The controller of our classroom robot stands upright at the front of the deck, held from behind by two of these, left and right. Use one part for both.

Origin: on the deck, in the plane of the controller's back, on the bracket's centre line; y runs rearward.

The controller's underside is nominally 7 above the deck, but its 1° draft raises it towards the rear: to 7.24 at 6 ahead of its back, and 7.35 at its back. Its back has M3 threads at heights 17 and 33, 4 mm off the bracket's centre line towards the robot's middle. The deck is 2 thick, with 3.3 holes at x ±4, y 11 and 19; M3 screws go in at y 11. Other parts stand on the deck from y 23.

A pupil may push the controller backwards: 15 N on each bracket, 94.5 above the deck. The controller's screws are driven from the rear, and one person fits it without a helper. 40,000 a year.

The push makes 15 × 94.5 = 1.4 N m at the deck, so the bracket is an angle with a gusset over its whole height. The gusset is 2 thick and tapers from 19 deep at the sole to 3 at the top. At the lower screw holes the moment is 15 × 77.5 = 1160 N mm and the stress about 12 MPa, low for ABS.

The upright has two columns of holes, at x ±4. Each side of the robot uses the column nearer its middle, so one mould serves both. The gusset stands between the columns and leaves a straight way for the driver.

The sole is 22.5 long and stops short of the parts at 23. Tipping about its rear edge, the two deck screws have an 11.5 lever and carry about 62 N each. Two pegs at y 19 place it.

A ledge 6 deep carries the controller's weight while its screws go in. It does not keep it from tipping: the controller is 37 deep and its weight lies well ahead of the ledge, so one hand presses it against the uprights until an upper screw holds on each side. The other hand drives, and no helper is needed. The mould parts at the controller's face and has one slide below.

The model, in CadQuery:

```python
"""Controller bracket. An angle with a gusset over its whole height; its origin lies on the deck, in the face that carries the controller."""

import math
import cadquery as cq

PITCH = 8  # hole grid of every frame piece
HOLE = 3.3  # clearance for M3
WALL = 2
DRAFT = 1
SEAT_DRAFT = 0.6  # on ribs, and on faces that screw heads bear on
PLATE_R = 3
LEG = 3  # thickness of a bracket
PEG = (3, 0.4)  # a peg that finds a hole of the grid, and its lead-in
DECK_PEG = 1.8  # its length under a sole
BASE_H = 26
BASE_Z = 23  # ground clearance
DECK_Z = BASE_Z + BASE_H
CONTROLLER_Y = -35
CONTROLLER_Z = 100
CASE_BOTTOM = -44
INSERT_Z = (66, 82)  # above the floor
BRACKET_W = 15.6
BRACKET_L = 22.5
BRACKET_BOLT_Y = -3 * PITCH
GUSSET = (2, 19, 3)  # thickness, and its depth at the sole and at the top
BRACKET_LEDGE = 6  # the controller stands on it while its screws go in


def slope(degrees):
    return math.tan(math.radians(degrees))


def grid(count):
    return [(k - (count - 1) / 2) * PITCH for k in range(count)]


def peg(length):
    """A locating peg that hangs from z = 0."""
    pin = cq.Solid.makeCone(
        PEG[0] / 2,
        PEG[0] / 2 - length * slope(SEAT_DRAFT),
        length,
        cq.Vector(0, 0, 0),
        cq.Vector(0, 0, -1),
    )
    return cq.Workplane(obj=pin).faces("<Z").edges().chamfer(PEG[1])


BRACKET_H = INSERT_Z[1] + PITCH / 2 - DECK_Z

thick, low, high = GUSSET
bolt_y, ledge_z = BRACKET_BOLT_Y - CONTROLLER_Y, CONTROLLER_Z + CASE_BOTTOM - DECK_Z

# sole
sole = cq.Workplane("ZX").rect(2 * LEG, BRACKET_W).extrude(BRACKET_L, taper=SEAT_DRAFT)

# gusset
incline = cq.Plane(
    origin=(0, LEG + high, BRACKET_H),
    xDir=(1, 0, 0),
    normal=(0, BRACKET_H - LEG, low - high),
)
gusset = (
    cq.Workplane("ZX", origin=(0, LEG, 0))
    .rect(2 * BRACKET_H, thick)
    .extrude(low, taper=SEAT_DRAFT)
    .cut(cq.Workplane(incline).rect(4 * BRACKET_H, 4 * BRACKET_H).extrude(2 * BRACKET_H))
)
below_deck = cq.Workplane("XY").rect(4 * BRACKET_H, 4 * BRACKET_H).extrude(-2 * BRACKET_H)

# upright
upright = (
    cq.Workplane("XY")
    .box(BRACKET_W, LEG, BRACKET_H, centered=(True, False, False))
    .edges("|Y and >Z")
    .fillet(PLATE_R)
    .cut(
        cq.Workplane("XZ")
        .pushPoints([(x, z - DECK_Z) for x in grid(2) for z in INSERT_Z])
        .circle(HOLE / 2)
        .extrude(-LEG)
    )
)

# ledge
ledge = (
    cq.Workplane("XZ")
    .center(0, ledge_z + 0.15 - WALL / 2)
    .rect(BRACKET_W - 2 * PLATE_R, WALL)
    .extrude(BRACKET_LEDGE, taper=DRAFT)
)

bracket = sole.union(gusset).cut(below_deck).union(upright).union(ledge)
for x in grid(2):
    bracket = bracket.union(peg(DECK_PEG).translate((x, bolt_y + PITCH, 0)))
bracket = bracket.cut(
    cq.Workplane("XY")
    .pushPoints([(x, bolt_y) for x in grid(2)])
    .circle(HOLE / 2)
    .extrude(LEG)
)

result = bracket
```
